The underside of a spraying drone's centre plate carries screw heads up to 3 mm high, and this cover keeps spray and dirt off them. Seen from the plate's centre, the plate reaches 184 mm to its six flats and 225 mm to the ends of six lobes, 50 mm wide, the first along +x; 3.4 mm holes are free for the cover at (±120, 0) and (±40, ±140). Through it pass four 34 mm leg sockets at (±119.4, ±75), leaning outward by 20°, grommets with 36 and 25 mm lips at (-110, 119) and (0, -135), and two 12 mm aerial bases at (±162, -36). Hands reach for the battery below, so it may hang down no more than 15 mm. It lives in full sun and pesticide drift, and 300 are needed a year.

This is a light cover with no load, out in the sun, so I take ASA, which stands up to ultraviolet light. At 300 a year a vacuum-forming tool is cheap enough, and the finished wall is 0.95 mm.

The shell is 7 mm deep, which leaves 6 mm inside for the 3 mm screw heads. Its sides lean by about 8.5° so that it leaves the tool, and the floor's edge is rounded to 3 mm. The rim follows the plate's outline 3 to 8 mm inside its edge.

At the six fixing holes the floor dips back to the plate in cones with a 12 mm flat. The screws then clamp the sheet against the plate and don't bend the floor.

The openings are 44 mm round the sockets, set 2 mm outward for their lean, 38 and 28 mm round the grommets and 16 mm round the aerials. They are routed after forming.

The part in FreeCAD (millimetres):

```python
"""Lower shell."""

from math import cos, radians, sin, tan

import FreeCAD as App
import Part
from FreeCAD import Vector

ARMS = range(6)
ARM_Z = 548
M3_CLEAR = 3.4
PLATE_T = 1.5
PLATE_CORNER = 6
SEAT_H = 48
LOWER_Z = ARM_Z - SEAT_H / 2 - PLATE_T
PILLAR_X = 2
GROMMETS = [(-110, 119), (0, -135)]
AERIALS = [(162, -36), (-162, -36)]
BELLY_DEPTH, BELLY_WALL, BELLY_HOLES = 7, 0.95, [(120, 0), (40, 140), (-40, 140), (-120, 0), (-40, -140), (40, -140)]
BELLY_PLAN, BELLY_CUTS = (179, 216, 21), (44, 38, 28, 16)  # round a leg socket, each grommet and an aerial
LEG_Y = 75
LEG_LEAN = 20
SKID_X = 303
FOAM_D = 36
SKID_Z = FOAM_D / 2
LEG_SPAN = (LOWER_Z - SKID_Z) / cos(radians(LEG_LEAN))

HEAD_X = SKID_X - LEG_SPAN * sin(radians(LEG_LEAN)) + PILLAR_X
HEAD_AT = [(x, y) for x in (HEAD_X, -HEAD_X) for y in (-LEG_Y, LEG_Y)]
BELLY_OPENINGS = list(zip(BELLY_CUTS, (HEAD_AT, GROMMETS[:1], GROMMETS[1:], AERIALS)))


def hole_pattern(holes, depth):
    return [Part.makeCylinder(d / 2, depth, Vector(x, y, 0)) for d, spots in holes for x, y in spots]


def lobed(plan, z, inset, corner):
    """A hexagon with a lobe toward each arm."""
    side, end, half = (v - inset for v in plan)
    root = (side - half / 2) / cos(radians(30))
    inner, outer = corner + inset, corner - inset
    points, radii = [], []
    for k in ARMS:
        turn = App.Rotation(Vector(0, 0, 1), 60 * k)
        for x, y, r in ((root, -half, inner), (end, -half, outer), (end, half, outer), (root, half, inner)):
            points.append(turn.multVec(Vector(x, y, z)))
            radii.append(r)

    arcs = []
    for i, (p, r) in enumerate(zip(points, radii)):
        back = (points[i - 1] - p).normalize()
        ahead = (points[(i + 1) % len(points)] - p).normalize()
        half_angle = back.getAngle(ahead) / 2
        reach = r / tan(half_angle)
        middle = (back + ahead).normalize() * (r / sin(half_angle) - r)
        arcs.append((p + back * reach, p + middle, p + ahead * reach))

    edges = []
    for i, arc in enumerate(arcs):
        edges.append(Part.Arc(*arc).toShape())
        edges.append(Part.LineSegment(arc[2], arcs[(i + 1) % len(arcs)][0]).toShape())
    return Part.Wire(edges)


def belly_body(inset=0, past=0):
    """The lower shell with its rim on z = 0 and its floor up; six dimples reach back to the plate."""
    top = BELLY_DEPTH - inset
    body = Part.makeLoft([lobed(BELLY_PLAN, z, inset - 1 + z * 0.15, PLATE_CORNER) for z in (-past, top)], True, True)
    body = body.makeFillet(3 - inset, [e for e in body.Edges if e.CenterOfMass.z > top - 0.01])
    dimples = [
        Part.makeCone(6 + 0.4 * inset, 13 + 0.4 * inset, BELLY_DEPTH, Vector(x, y, BELLY_WALL - inset))
        for x, y in BELLY_HOLES
    ]
    return body.cut(dimples)


shell = belly_body().cut(belly_body(BELLY_WALL, 1))
shell = shell.cut(hole_pattern([(M3_CLEAR, BELLY_HOLES), *BELLY_OPENINGS], BELLY_DEPTH))

result = shell.mirror(Vector(0, 0, 0), Vector(0, 0, 1))
Part.show(result)
```
